- Carries the blade of a wafer arm and keeps its heading: while the link turns 360° at the elbow, it turns back 180°.
- Datum: wrist axis; z = 0 at the lower bearing's lower face.
- Elbow pulley: 25 teeth; 3GT belt, 6 mm wide, at z 0.5 to 6.5.
- Two bearings 8 x 16 x 5 on a post, at z 0 to 5 and 6 to 11. The post's flange, 24 mm across, ends at z -0.5; the link's floor lies at z -2.
- A belt ring, 1.5 mm thick with a 30.2 mm hole, is bonded on below.
- Lid: 29 mm hole, z 10 to 12.
- Blade: underside at z 12.5; four M3 screws on a 22 mm circle; hole and slot for 3 mm dowels, 22 mm apart, 0.02 mm play. A new blade must return within 0.5 mm, 150 mm out.
- Load 1 N there; torque 0.49 Nm if a prong jams at mid-stroke.
- Static charge must pass. Clean air; 60 a year.

Pulley and blade seat are one piece, so no joint between them can shift the heading.

- **50 teeth.** The blade turns half as far as the elbow, whose pulley has 25.
- **Turned 6061, milled teeth, nickelled.** The outside and both bearing seats come from one chucking. Nickel conducts the blade's charge to the bearings; anodising would not.
- **Upper rim solid, lower ring added.** The cutter runs out below the teeth. The 30 mm spigot there centres the ring, and its 26 mm bore clears the post's flange by 1 mm.
- **Bearings 1 mm apart.** A rib with a 14 mm bore separates their outer rings. Their centres are 6 mm apart, so the 0.15 Nm from 1 N at 150 mm puts 25 N on each.
- **Hub 28 mm across.** It leaves 0.5 mm to the lid, and 1.5 mm of metal on both sides of the M3 threads.
- **Two pressed dowels.** With 0.02 mm of play over 22 mm, the blade returns within about 0.15 mm each way at 150 mm.

CAD program (CadQuery, mm):

```python
"""Wrist pulley. The large pulley of the belt from the elbow; its hub carries the blade."""

import math
import cadquery as cq

PITCH = {2.5: 0.45, 3: 0.5, 4: 0.7, 5: 0.8, 6: 1.0}
JOINT_BEARING = (8, 16, 5)
DOWEL_D, DOWEL_L, DOWEL_PRESS = 3, 8, 0.02  # ISO 2338, pressed in here and sliding in the blade; DOWEL_L only sets the holes' depth, the dowels are 6 long
LEAD_IN = 0.3
DOWEL_DEPTH = DOWEL_L / 2 + 0.5
BELT_PITCH = 3
BELT_CORD = 0.38
LARGE_TEETH, GROOVE_R, GROOVE_DEPTH, TOOTH_TIP_R = 50, 0.85, 1.15, 0.3
TEETH_W, RIM_T, RIM_HIGH = 7, 1, 1.5
OUTER_TEETH_LEVEL = 127
BELT_FLANGE_T = 1.5
WRIST_SPIGOT = 30
POST_FLANGE_D = 24
JOINT_LIP_D = 14
WRIST_BEARING_LEVEL = OUTER_TEETH_LEVEL
WRIST_RIB = 1
WRIST_HUB_D = 28
WRIST_PCD = 22
WRIST_SPIGOT_BORE = POST_FLANGE_D + 2
BLADE_LEVEL = 139.5
BLADE_DOWELS = [(0, y * WRIST_PCD / 2) for y in (-1, 1)]


def polar(r, degrees, x=0):
    return x + r * math.cos(math.radians(degrees)), r * math.sin(math.radians(degrees))


def bolt_circle(pcd, count, start=45, x=0):
    return [polar(pcd / 2, start + 360 * k / count, x) for k in range(count)]


def turned(points):
    """A round body about z, from its (radius, z) profile."""
    return cq.Workplane("XZ").polyline(points).close().revolve(360, (0, 0), (0, 1))


def drilled(d, depth):
    """The profile of a blind hole that ends in the point of a 118 degree drill."""
    return [(d / 2, -depth), (0, -depth - d / 2 / math.tan(math.radians(59)))]


def tapped(m, depth):
    """Blind thread, drilled three pitches deeper."""
    drill = m - PITCH[m]
    return turned([(0, 0), (m / 2, 0), (m / 2, -depth), (drill / 2, -depth), *drilled(drill, depth + 3 * PITCH[m])])


def dowel_hole(press=0):
    """Blind reamed hole for a dowel 3 x 6: 4.2 goes in, and 1.8 stands out into the blade, which is 2 thick."""
    r, drill = (DOWEL_D - press) / 2, DOWEL_D - 0.2
    return turned([
        (0, 0), (r + LEAD_IN, 0), (r, -LEAD_IN), (r, -DOWEL_DEPTH),
        (drill / 2, -DOWEL_DEPTH), *drilled(drill, DOWEL_DEPTH + 1),
    ])


def tip_radius(teeth):
    return teeth * BELT_PITCH / (2 * math.pi) - BELT_CORD


def rim_diameter(teeth):
    return round(2 * (tip_radius(teeth) + RIM_HIGH))


def toothed_outline(teeth):
    return (
        cq.Sketch()
        .circle(tip_radius(teeth))
        .parray(tip_radius(teeth) - GROOVE_DEPTH + GROOVE_R, 0, 360, teeth)
        .circle(GROOVE_R, mode="s")
        .reset()
        .vertices()
        .fillet(TOOTH_TIP_R)
        .reset()
    )


BLADE_SCREWS = bolt_circle(WRIST_PCD, 4)

top, (_, seat, wide) = BLADE_LEVEL - WRIST_BEARING_LEVEL, JOINT_BEARING

teeth = cq.Workplane("XY").placeSketch(toothed_outline(LARGE_TEETH)).extrude(TEETH_W)
rim = cq.Workplane("XY", origin=(0, 0, TEETH_W)).circle(rim_diameter(LARGE_TEETH) / 2).extrude(RIM_T)
hub = cq.Workplane("XY", origin=(0, 0, TEETH_W + RIM_T)).circle(WRIST_HUB_D / 2).extrude(top - TEETH_W - RIM_T)
spigot = cq.Workplane("XY").circle(WRIST_SPIGOT / 2).circle(WRIST_SPIGOT_BORE / 2).extrude(-BELT_FLANGE_T)

# H7 bores for the bearings, with a rib between them
bore = turned([
    (0, 0),
    (seat / 2 + LEAD_IN, 0),
    (seat / 2, LEAD_IN),
    (seat / 2, wide),
    (JOINT_LIP_D / 2, wide),
    (JOINT_LIP_D / 2, wide + WRIST_RIB),
    (seat / 2, wide + WRIST_RIB),
    (seat / 2, top - LEAD_IN),
    (seat / 2 + LEAD_IN, top),
    (0, top),
])

part = teeth.union(rim).union(hub).union(spigot).cut(bore)

screw_hole = tapped(3, 6)
for x, y in BLADE_SCREWS:
    part = part.cut(screw_hole.translate((x, y, top)))

pin_hole = dowel_hole(DOWEL_PRESS)
for x, y in BLADE_DOWELS:
    part = part.cut(pin_hole.translate((x, y, top)))

result = part
```
